- One sits at each end of a robot shoulder's stop groove and catches the stop nose; 3,000 a year.
- Groove: mean radius 52.5 mm, 13 wide, 9 deep, open upward, plan corners R2.5.
- The nose is 12 wide and ends 0.5 above the groove's floor. It must touch 24° before the groove's end.
- Drive at its peak: 127 N m, held again and again without lasting harm.
- Runaway: about 80 J, once. The piece may be ruined but must not let the nose reach the metal.
- It must stay put when the arm is turned over for service, and come out by hand tools.
- Dry hall, some gear grease.

The peak torque is 127 / 0.0525 = 2.4 kN. I make the pad 10 wide and 8 high; the nose covers 7.5 of that height, so the pad sees 32 MPa, and its end face, 7 wide between the rounded corners, 46 at first touch. Acetal bears that and springs back, and grease doesn't hurt it. Rubber of this size would squash flat.

The pad follows the groove's curve over 24°, or 22 mm. Being 10 wide in a 13 mm groove, it has 1.5 mm on each side to swell into when a runaway crushes it. Whether it absorbs the full 80 J has to be tested.

A short rib across the middle, 4° long and 13.1 wide, is pressed into the groove and holds the pad without screws or glue. The outline is flat, so it is milled from 8 mm sheet, with no mould to pay for. The rib's 13.1 is held to ±0.04; a laser's cut through acetal this thick tapers and strays by 0.1 or more, which is all the grip there is. A 2 mm cutter leaves R1 in the inner corners beside the rib, and that stays clear of the groove's walls.

CAD program (build123d, mm):

```python
"""A1 stop buffer."""

import math
from collections import namedtuple
from build123d import *

def polar(radius, angle, x=0):
    return x + radius * math.cos(math.radians(angle)), radius * math.sin(math.radians(angle))


A1_RANGE = 132
Reducer = namedtuple("Reducer", "outside ring_circle screw pilot spline_circle wave height ring")
SIZE_25 = Reducer(110, 102, 4, 85, 77, 61.5, 34, 22)  # SHG-25-2SH pattern
Stop = namedtuple("Stop", "range groove deep foot thick circle nose buffer")
A1_STOP = Stop(A1_RANGE, 13, 9, (43.5, 59.5), 8.5, SIZE_25.ring_circle, 6, (10, 8))
STOP_RADIUS = 52.5
BUFFER_ANGLE = 24
BUFFER_RIB, BUFFER_GRIP = 4, 0.1  # a rib on each side of a buffer, so many degrees long, is pressed into the groove


def sector(inner, outer, half, corner, x=0, z=0):
    """A part of a ring that reaches an angle to each side of the +x direction, with round corners."""
    arcs = [Edge.make_three_point_arc(*[(*polar(radius, angle, x), z) for angle in (-way * half, 0, way * half)]) for radius, way in ((outer, 1), (inner, -1))]
    face = Face(Wire([arcs[0], Edge.make_line(arcs[0] @ 1, arcs[1] @ 0), arcs[1], Edge.make_line(arcs[1] @ 1, arcs[0] @ 0)]))
    return face.fillet_2d(corner, face.vertices())


def stop_band(wide, half, corner, x=0, z=0):
    return sector(STOP_RADIUS - wide / 2, STOP_RADIUS + wide / 2, half, corner, x, z)


stop = A1_STOP

with BuildPart() as buffer:
    with BuildSketch():
        add(stop_band(stop.buffer[0], BUFFER_ANGLE / 2, 1.5))
        add(stop_band(stop.groove + BUFFER_GRIP, BUFFER_RIB / 2, 0.5))
    extrude(amount=stop.buffer[1])

result = buffer.part
```
